A hydraulic cylinder takes weight off a robot's shoulder. At each end its eye turns on a pin that stands out of an iron casting on one side only; this is that pin, the same at both ends.

Measured from the casting's milled face:
- The cylinder's axis lies 25 mm out. Bearings have a 40 mm bore and 68 outside diameter; one is 40 wide, the other 38. Their inner rings start 5 mm from the face and must be clamped, and they have 0.6 mm corners. The cylinder's eyes round them start 2 mm from the face, with a 62 mm hole there for the pin.
- Behind the face the casting has a boss about 88 across and room for a seat 62 deep. A 32 mm passage leads on to the back, which can be reached.
- The cylinder pulls with up to 46 kN across the pin, and the pull swings and pulses with every cycle.
- No play may grow in the casting.

Two go into each robot, so 1,600 are needed a year.

This is a cantilever under a pulsing load, so bending at the two shoulders decides it. I turn it from 42CrMo4, bought quenched and tempered.

The bearing fixes the journal at 40. At its shoulder 46 kN × 20 mm gives 146 MPa. At the casting's face the lever is 25 mm. A 50 mm shank keeps that at 94 MPa, where 40 would give 183. Both shoulders are filleted, the journal's with 0.6 mm to suit the ring's corner.

The shank is 60 long and 0.05 over size, so it sits tight. It presses on its bore with about 60 MPa, and to push it in dry would take some 60 kN, where an M10 screw of class 12.9 pulls about 50. So the pin goes in chilled in liquid nitrogen, which shrinks the shank by 0.1 mm. An M10 thread in its end lets a screw from behind hold a 58 mm flange against the casting, while the pin warms and afterwards. The flange narrows to a 48 mm collar that touches only the bearing's inner ring.

The journal ends 42.5 from the face, half a millimetre short of the narrower bearing. A plate on a second M10 screw therefore clamps either ring, and never the pin.

The part in build123d (millimetres):

```python
"""Balancer pin."""

import math
from dataclasses import dataclass
from build123d import *

FLIP = Rot(180, 0, 0)
CENTRE = [(0, 0)]
THREADS = {3: (0.5, 3.4, 5.5, 2.5), 4: (0.7, 4.5, 7, 3), 5: (0.8, 5.5, 8.5, 4), 6: (1, 6.6, 10, 5), 8: (1.25, 9, 13, 6),
           10: (1.5, 11, 16, 8), 12: (1.75, 13.5, 18, 10), 16: (2, 17.5, 24, 14), 20: (2.5, 22, 30, 17), 24: (3, 25, 36, 19)}
PITCH, CLEAR, HEAD, KEY = ({d: row[k] for d, row in THREADS.items()} for k in range(4))
LEAD_IN = 1
PIN = 40
PIN_SEAT = 60
PIN_COLLAR = (48, 5)
EYE_BEARING = (40, 68, 38)
PIN_SHANK, PIN_FLANGE, PIN_FILLET = 50, (58, 4), 0.6  # 46 kN bend the shank with 94 MPa and the journal with 146


def half_section(points, at=Location()):
    """A turned outline of (radius, z) points."""
    with BuildSketch(Plane.XZ) as outline:
        Polygon(*points, align=None)
    return outline.sketch.moved(at)


def rounded_section(points, at=Location()):
    """A turned outline whose points may carry a corner radius."""
    return outline_of(points).moved(at * Plane.XZ.location)


def outline_of(points):
    """A flat outline of (x, y) or (x, y, corner radius) points."""
    with BuildSketch() as outline:
        Polygon(*[p[:2] for p in points], align=None)
        for x, y, radius in (p for p in points if len(p) == 3):
            fillet(outline.vertices().sort_by_distance((x, y, 0))[0], radius)
    return outline.sketch


@dataclass
class Holes:
    """Like holes that go down from z = 0 of a face: drilled, tapped, reamed, or spot-faced from above."""
    name: str
    at: Location
    spots: list
    d: float
    depth: float
    kind: str = "drill"
    pitch: float = 0
    drilled: float = 0
    above: float = 0

    @property
    def lead(self):
        return self.pitch or PITCH[self.d]

    @property
    def core(self):
        return {"tap": round(self.d - self.lead + 0.01, 1) if self.kind == "tap" else 0,
                "ream": self.d - 0.2 if self.d < 13 else math.floor(2 * self.d - 0.2) / 2}.get(self.kind, self.d)

    @property
    def core_depth(self):
        return self.drilled or self.depth + (3 * self.lead if self.kind == "tap" else 0)


def hole_tools(patterns):
    """What drills, taps and reamers take away."""
    tools = []
    for holes in patterns:
        r, core = holes.d / 2, holes.core / 2
        foot = [(core, -holes.depth), (core, -holes.core_depth)] if holes.core_depth > holes.depth else []
        with BuildPart(mode=Mode.PRIVATE) as hole:
            revolve(half_section([(0, holes.above), (r, holes.above), (r, -holes.depth), *foot, (0, -holes.core_depth)]), Axis.Z)
        tools += [hole.part.solid().moved(holes.at * Pos(*spot)) for spot in holes.spots]
    return tools


PIN_END = PIN_COLLAR[1] + EYE_BEARING[2] - 0.5  # the retaining plate clamps the inner ring
PIN_PRESS = 0.05
PIN_HOLES = [Holes("retaining screw", Pos(0, 0, PIN_END), CENTRE, 10, 20, "tap"),
             Holes("draw screw", Pos(0, 0, -PIN_SEAT) * FLIP, CENTRE, 10, 20, "tap")]


def pin_profile():
    """From the shank's end to the journal's; z = 0 under the flange, which a screw from behind holds against the casting's face."""
    seat, r, (collar, thick), (flange, rim) = (PIN_SHANK + PIN_PRESS) / 2, PIN / 2, PIN_COLLAR, PIN_FLANGE
    return [(seat - 1, -PIN_SEAT), (seat, 3 - PIN_SEAT), (seat, 0, LEAD_IN), (flange / 2, 0), (flange / 2, rim), (collar / 2, thick),
            (r, thick, PIN_FILLET), (r, PIN_END - 1), (r - 1, PIN_END)]


with BuildPart() as pin:
    revolve(rounded_section([(0, -PIN_SEAT), *pin_profile(), (0, PIN_END)]), Axis.Z)
    add(hole_tools(PIN_HOLES), mode=Mode.SUBTRACT)

result = pin.part
```
